First link of a folding wafer arm, in vacuum at 1 Pa. Datum: column axis at the link's underside; x to the elbow, z up; mm.

- Column head: disc 82, spigot 44 x 17 with a V-groove, root 40 at z 6, upper flank 45 degrees; 4 mm dowel at (-27, 0). The link must come off it.
- Shoulder pulley: a bell from z 11.5, rim 69.5, bore 52 up to z 37.5. Its 30 mm stem turns in two 30 x 42 x 7 bearings, centred on z 28.
- Elbow post at x 184: flange 34 x 5, base z 6; four M4 on a 25 circle at 45 degrees; 4 mm dowel at x 196.5.
- Belt: 30 wide, middle z 28, pulls 1 kN.
- Idler post at (75, 10.6): foot 24 x 6, base z 5, moved 5 across by a screw.
- Cover on z 44.

Tilting load at the column: 24 N m. Turning circle: radius 240. 150 a year.

Belt, pulleys and idler need a covered trough, so I mill the link from solid 6061 and hollow it from above. It tapers from 43 mm radius at the shoulder to 30 mm at the elbow, which then turns at 214 mm.

Halfway along, the moment is about 18 N m. Walls of 3.5 mm and 44 mm height, with a 4 mm floor in the pockets, keep the stress near 5 MPa. The height is there for the belt and for stiffness.

The shoulder bearings sit in a 49 mm boss that stands inside the pulley's bell with 1.5 mm of gap, so the belt pulls midway between them. A lip above and a snap ring below hold them. Their seat and the socket for the spigot are bored from below in one set-up, so they share an axis.

Two M6 cone-point screws at z 6 bear on the groove's upper flank and draw the link down. The elbow post stands in a bored seat, which fixes the 184 mm. The idler's foot slides in a slot across the link.

The model, in CadQuery:

```python
"""Upper arm."""

import math
import cadquery as cq

PITCH = {3: 0.5, 4: 0.7, 5: 0.8, 6: 1.0}  # ISO metric coarse
CLEARANCE = {3: 3.4, 4: 4.5, 5: 5.5, 6: 6.6}  # ISO 273 medium
COUNTERBORE = {4: 8, 5: 10, 6: 11}
GRIP = 0.02
DRILL_POINT = 0.3  # of a 118 degree drill, times its diameter
BELT_PITCH = 5
BELT_BACK = 1.1
B6806 = (30, 42, 7)
B6201 = (12, 32, 10)
SNAP_42 = (43.2, 1.5, 1.6, 2.3)


def polar(radius, angle):
    return radius * math.cos(math.radians(angle)), radius * math.sin(math.radians(angle))


def circle_of(diameter, count, start=0):
    return [polar(diameter / 2, start + 360 * k / count) for k in range(count)]


def blind_hole(d, depth, pilot, pilot_depth):
    """A hole down from the origin, with its pilot hole below it."""
    return (
        cq.Workplane("XZ")
        .polyline([(0, 0), (d / 2, 0), (d / 2, -depth), (pilot / 2, -depth),
                   (pilot / 2, -pilot_depth), (0, -pilot_depth - DRILL_POINT * pilot)])
        .close()
        .revolve(360, (0, 0), (0, 1))
    )


def tapered(r1, r2, length):
    """Two round ends, at x = 0 and x = length, and their tangents."""
    lean = math.degrees(math.acos((r1 - r2) / length))
    (ax, ay), (bx, by) = polar(r1, lean), polar(r2, lean)
    return (
        cq.Sketch()
        .segment((ax, -ay), (length + bx, -by))
        .arc((length + bx, -by), (length + r2, 0), (length + bx, by))
        .segment((length + bx, by), (ax, ay))
        .arc((ax, ay), (-r1, 0), (ax, -ay))
        .assemble()
    )


def pitch_radius(teeth):
    return teeth * BELT_PITCH / (2 * math.pi)


def belt_path(big, small, centres, idler=None):
    """A belt's pitch line, counter-clockwise round the small pulley at x = centres, an idler on its back and the large pulley at the origin.
    For each wheel: its centre, its radius (negative for the idler), the angle at which the belt runs on, and the lengths on it and after it."""
    wheels = [((centres, 0), pitch_radius(small)), *[(idler, -B6201[1] / 2 - BELT_BACK)] * bool(idler), ((0, 0), pitch_radius(big))]
    runs = [(math.atan2(b[1] - a[1], b[0] - a[0]) - math.acos((ra - rb) / math.dist(a, b)), math.sqrt(math.dist(a, b) ** 2 - (ra - rb) ** 2))
            for (a, ra), (b, rb) in zip(wheels, wheels[1:] + wheels[:1])]
    return [(centre, r, on, (off - on) * r % (math.tau * abs(r)), run) for (centre, r), (on, _), (off, run) in zip(wheels, runs[-1:] + runs, runs)]


def idler_place(belt, big, small, centres, x):
    """Where an idler that slides across the link at x makes a belt of so many teeth taut."""
    y = 0
    for _ in range(40):
        y += sum(wrap + run for *_, wrap, run in belt_path(big, small, centres, (x, y))) - belt * BELT_PITCH
    return x, round(y, 1)


SPIGOT_D = 44
SPIGOT_LENGTH = 17
ARM_SET_Z = 6
ARM_SET_ANGLES = (90, 150)
ARM_DOWEL = (-27, 0)
LINK = 184
BIG_TEETH = 42
SMALL_TEETH = 21
UPPER_BELT_TEETH = 108
BIG_END = 43
SMALL_END = 30
LINK_WALL = 3.5
UPPER_HEIGHT = 44
UPPER_LEDGE = 11
UPPER_FLOOR = 4
POCKET_CORNER = 6.5
COVER_SCREW_INSET = 4.5
COVER_BOSS = 3
ARM_LEAN = math.asin((BIG_END - SMALL_END) / LINK)
UPPER_COVER_SCREWS = [(u + r * math.sin(ARM_LEAN), side * r * math.cos(ARM_LEAN)) for u in (0, 92, 162)
                      for r in [BIG_END - COVER_SCREW_INSET - u * math.sin(ARM_LEAN)] for side in (-1, 1)]
UPPER_POCKETS = [(36, 58), (104, 158)]
POST_FLANGE = (34, 5)
POST_SCREWS = circle_of(25, 4, 45)
POST_DOWEL = (12.5, 0)
ELBOW_POST_Z = 6
POST_GRIP = 3.5
IDLER_FOOT = (24, 6)
IDLER_GRIP = 2
UPPER_IDLER_X = 75
IDLER_TRAVEL, IDLER_SLACK = 5, 1  # a slot's length, and how much of it lies towards the wall
UPPER_IDLER_AT = idler_place(UPPER_BELT_TEETH, BIG_TEETH, SMALL_TEETH, LINK, UPPER_IDLER_X)
IDLER_SIDE = math.copysign(1, UPPER_IDLER_AT[1])
IDLER_FLOOR = UPPER_LEDGE - IDLER_FOOT[1]
SOCKET_DEPTH = SPIGOT_LENGTH + 0.5
SHOULDER_BEARING_Z = 21
SHOULDER_BOSS = 49
SHOULDER_LIP = (38, 1.5)
SHOULDER_SEAT_TOP = SHOULDER_BEARING_Z + 2 * B6806[2]
BOSS_TOP = SHOULDER_SEAT_TOP + SHOULDER_LIP[1]


def upper_outline(inset=0):
    return tapered(BIG_END - inset, SMALL_END - inset, LINK)


def upper_room():
    """The room of the upper arm's belt, with a boss at each cover screw."""
    return (
        upper_outline(LINK_WALL)
        .push(UPPER_COVER_SCREWS)
        .circle(COVER_BOSS, mode="s")
        .reset()
        .clean()
        .vertices("not >X")  # all but the ends of the small round end
        .fillet(POCKET_CORNER)
        .reset()
    )


def lightening(span):
    """A pocket between two ribs of a link."""
    return (
        upper_outline(LINK_WALL + 0.5)
        .push([(sum(span) / 2, 0)])
        .rect(span[1] - span[0], 2 * BIG_END, mode="i")
        .reset()
        .vertices()
        .fillet(POCKET_CORNER)
        .reset()
    )


def idler_slot(width, z, height):
    x, y = UPPER_IDLER_AT
    return (
        cq.Workplane("XY", origin=(x, y + IDLER_SIDE * (IDLER_SLACK - IDLER_TRAVEL / 2), z))
        .slot2D(IDLER_TRAVEL + width, width, 90)
        .extrude(height)
    )


# link, with the belt's room and the shoulder's boss
arm = cq.Workplane("XY").placeSketch(upper_outline()).extrude(UPPER_HEIGHT)
arm = arm.cut(cq.Workplane("XY", origin=(0, 0, UPPER_LEDGE)).placeSketch(upper_room()).extrude(UPPER_HEIGHT))
arm = arm.union(cq.Workplane("XY").circle(SHOULDER_BOSS / 2).extrude(BOSS_TOP))
for span in UPPER_POCKETS:
    arm = arm.cut(
        cq.Workplane("XY", origin=(0, 0, UPPER_FLOOR)).placeSketch(lightening(span)).extrude(UPPER_LEDGE - UPPER_FLOOR)
    )

# seat of the elbow post
post_r = POST_FLANGE[0] / 2
arm = arm.cut(
    cq.Workplane("XZ", origin=(LINK, 0, 0))
    .polyline([(0, ELBOW_POST_Z), (post_r, ELBOW_POST_Z), (post_r, UPPER_LEDGE - 0.5),
               (post_r + 0.5, UPPER_LEDGE), (0, UPPER_LEDGE)])
    .close()
    .revolve(360, (0, 0), (0, 1))
)

# shoulder: socket, bearing seat with its snap ring groove, and lip
spigot_r = SPIGOT_D / 2
seat_r = (B6806[1] - GRIP / 2) / 2
snap_r = SNAP_42[0] / 2
lip_r = SHOULDER_LIP[0] / 2
arm = arm.cut(
    cq.Workplane("XZ")
    .polyline([
        (0, 0), (spigot_r + 1, 0), (spigot_r, 1), (spigot_r, SOCKET_DEPTH),
        (seat_r + 0.5, SOCKET_DEPTH), (seat_r, SOCKET_DEPTH + 0.5),
        (seat_r, SHOULDER_BEARING_Z - SNAP_42[2]), (snap_r, SHOULDER_BEARING_Z - SNAP_42[2]),
        (snap_r, SHOULDER_BEARING_Z), (seat_r, SHOULDER_BEARING_Z),
        (seat_r, SHOULDER_SEAT_TOP), (lip_r, SHOULDER_SEAT_TOP), (lip_r, BOSS_TOP), (0, BOSS_TOP),
    ])
    .close()
    .revolve(360, (0, 0), (0, 1))
)

# idler seat
arm = arm.cut(idler_slot(IDLER_FOOT[0] + 0.1, IDLER_FLOOR, IDLER_FOOT[1]))
arm = arm.cut(idler_slot(CLEARANCE[5], 0, IDLER_FLOOR))
arm = arm.cut(idler_slot(COUNTERBORE[5], 0, IDLER_FLOOR - IDLER_GRIP))

# post screws, counterbored from below, and post dowel
post = cq.Workplane("XY", origin=(LINK, 0, 0))
arm = arm.cut(post.pushPoints(POST_SCREWS).circle(CLEARANCE[4] / 2).extrude(ELBOW_POST_Z + 1))
arm = arm.cut(post.pushPoints(POST_SCREWS).circle(COUNTERBORE[4] / 2).extrude(ELBOW_POST_Z - POST_GRIP))
arm = arm.cut(post.pushPoints([POST_DOWEL]).circle((4 + GRIP) / 2).extrude(ELBOW_POST_Z + 1))

# cover screws
cover_hole = blind_hole(3, 7, 3 - PITCH[3], 7 + 2 * PITCH[3])
for x, y in UPPER_COVER_SCREWS:
    arm = arm.cut(cover_hole.translate((x, y, UPPER_HEIGHT)))

# head dowel
head_dowel = blind_hole(4 + GRIP, 6.5, 3.9, 7.5).rotate((0, 0, 0), (1, 0, 0), 180)
arm = arm.cut(head_dowel.translate((*ARM_DOWEL, 0)))

# clamp screws, through the wall of the socket
for angle in ARM_SET_ANGLES:
    arm = arm.cut(
        cq.Workplane(cq.Plane(origin=(*polar(BIG_END + 1, angle), ARM_SET_Z), normal=(*polar(-1, angle), 0)))
        .circle(6 / 2)
        .extrude(BIG_END - SPIGOT_D / 2 + 2)
    )

# jack screw
half_width = BIG_END - UPPER_IDLER_X * math.sin(ARM_LEAN)
jack_depth = half_width - abs(UPPER_IDLER_AT[1]) - IDLER_FOOT[0] / 2 - IDLER_SLACK
arm = arm.cut(
    cq.Workplane("XZ", origin=(UPPER_IDLER_X, IDLER_SIDE * (half_width + 1), IDLER_FLOOR + IDLER_FOOT[1] / 2))
    .circle(4 / 2)
    .extrude(IDLER_SIDE * (jack_depth + 2))
)

result = arm
```
